Number needed: 300 a year. The part holds a 75 W halogen lamp, its filter unit and its sheet-metal house above the circuit boards of a laboratory instrument, and closes the house from below.

Datum: first post; x forward, y toward the lamp, in mm.
- Four posts with M5 threads at (0, 0), (99, 0), (10, 86) and (99, 86).
- Filter unit, about 1.5 kg, from y 8 to 76 and reaching back to x −29: M4 threads in its underside at (3, 15.5) and (43, 15.5).
- Lamp house, open at the bottom, reaching from x −2 to 84 and to y 158: its foot is screwed down from above with M4 at (16, 147) and (66, 147). No nut can be held underneath.
- A hand may press on the lamp's end with 50 N during a lamp change.
- A fan stands at x −7, from y 81 to 161; keep behind x 115.
- Warm air, with stray light to be kept low.

A flat plate does all of this, so it is one laser cut in 5052 sheet, 113 × 169 mm, anodised black against stray light. Aluminium also spreads the lamp's heat.

The lamp's end overhangs the last posts by 76 mm. With 50 N at its edge, a 4 mm plate sees 50 × 76 ÷ (102 × 4²/6) ≈ 14 MPa across the post holes, which is little. The 4 mm also gives nearly six turns of M4 thread, so the lamp house is screwed straight into the shelf without nuts.

The other holes are clearance holes: 5.5 mm for the posts and 4.5 mm for the filter unit, which is screwed on from below. The plate ends 4 mm beyond the lamp house and 1 mm short of the fan. Its corners have a 4 mm radius.

The model, in CadQuery:

```python
"""Lamp shelf. The brief's first post is at x 45, y 61 here, and y runs the other way, away from the lamp. z is up from the underside."""

import cadquery as cq


def grid(xs, ys):
    return [(x, y) for x in xs for y in ys]


def both(size, middle=0):
    return (middle - size, middle + size)


CLEARANCE = {2: 2.4, 2.5: 2.9, 3: 3.4, 4: 4.5, 5: 5.5, 6: 6.6}
LAMP_AT = (86, 21, 303)
LAMP_FOOT = grid((-38, 2), (24.5,))
HOUSE_SCREWS = grid(both(25), (-107,))
LAMP_SHELF_X, LAMP_SHELF_Y, LAMP_SHELF_T, LAMP_SHELF_POSTS = (39, 152), (-101, 68), 4, [(55, -25), (144, -25), (45, 61), (144, 61)]


def moved(points, dx, dy):
    return [(x + dx, y + dy) for x, y in points]


LAMP_FEET, HOUSE_FEET = moved(LAMP_FOOT, *LAMP_AT[:2]), moved(HOUSE_SCREWS, *LAMP_AT[:2])

t = LAMP_SHELF_T
shelf = (
    cq.Workplane("XY")
    .box(
        LAMP_SHELF_X[1] - LAMP_SHELF_X[0],
        LAMP_SHELF_Y[1] - LAMP_SHELF_Y[0],
        t,
        centered=False,
    )
    .translate((LAMP_SHELF_X[0], LAMP_SHELF_Y[0], 0))
    .edges("|Z")
    .fillet(4)
)
shelf = (
    shelf.copyWorkplane(cq.Workplane("XY", origin=(0, 0, t)))
    .pushPoints(LAMP_SHELF_POSTS)
    .hole(CLEARANCE[5])
    .pushPoints(LAMP_FEET)
    .hole(CLEARANCE[4])
    .pushPoints(HOUSE_FEET)
    .hole(4)
)

result = shelf
```
